A 450 mm mecanum wheel carries eight rollers at 45°. Each roller's pin is held by a steel lug at both ends. I want the part that joins one side's eight lugs to the hub by welding.

The hub has a 110 mm seat, with a shoulder 79 mm from the wheel's middle plane; the part lies outside that shoulder. Roller axes pass 175 mm from the axle. A lug is a slab 20 mm thick and 45 mm wide, square to its roller's axis, and starts 119 mm from the roller's middle. Its flat foot lies 78 mm from the axle.

Level with the hub's shoulder, the rollers sweep down to a radius of 149 mm. A wheel carries up to 16.6 kN, which passes from roller to roller as it turns. Left-hand and right-hand wheels are both needed, 320 pieces a year in all.

Each lug crosses this part at 45°, so a slot cut to match would have slanting walls. Instead I cut square notches from flat 15 mm S355 by laser and leave open vees beside the lug, which are welded full.

A notch floor lies 78 mm from the axle, so the lug's foot stands on it and is located before welding. The notch is 40 mm wide: that is the lug's slanted width through 15 mm of plate, with 0.2 mm to spare at each side.

The outside radius of 145 mm stays about 4 mm clear of the rollers. Some 52 mm of plate remain between the hub's bore and the nearest notch corner. The bore is 110.4 mm, an easy fit for a laser-cut hole on a turned seat.

The disc is flat and alike on both faces. Turned over, it serves the wheel of the other hand, so one cutting file covers all 320.

CAD program (CadQuery, mm):

```python
"""Cheek disc. Each lug stands aslant on the floor of a notch, and the vees beside it are welded full. Turned over, the disc serves the other hand.

The origin is on the axle, at the disc's mid-thickness, 86.5 from the wheel's middle plane.
"""

import math
import cadquery as cq

ROLLERS, ROLLER_ANGLE = 8, 45
ROLLER_HALF = 117
LUG_T = 20
LUG_W = 45
LUG_FOOT = 78
TREAD_GAP = 2
LUG_AT = ROLLER_HALF + TREAD_GAP
DISC_R, DISC_T, DISC_AT = 145, 15, 86.5
HUB_SEAT_D = 110
WELD_PLAY = 0.4  # of a boss in a laser-cut hole

slant = math.radians(ROLLER_ANGLE)
near = (LUG_AT - (DISC_AT + DISC_T / 2) * math.cos(slant)) / math.sin(slant) - WELD_PLAY / 2
far = (LUG_AT + LUG_T) * math.sin(slant) + LUG_W / 2 * math.cos(slant) + WELD_PLAY / 2

disc = (
    cq.Workplane("XY")
    .circle(DISC_R)
    .circle((HUB_SEAT_D + WELD_PLAY) / 2)
    .extrude(DISC_T / 2, both=True)
)
notch = (
    cq.Workplane("XY")
    .box(DISC_R - LUG_FOOT, far - near, DISC_T, centered=(False, False, True))
    .translate((LUG_FOOT, -far, 0))
)
for i in range(ROLLERS):
    disc = disc.cut(notch.rotate((0, 0, 0), (0, 0, 1), i * 360 / ROLLERS))

result = disc
```
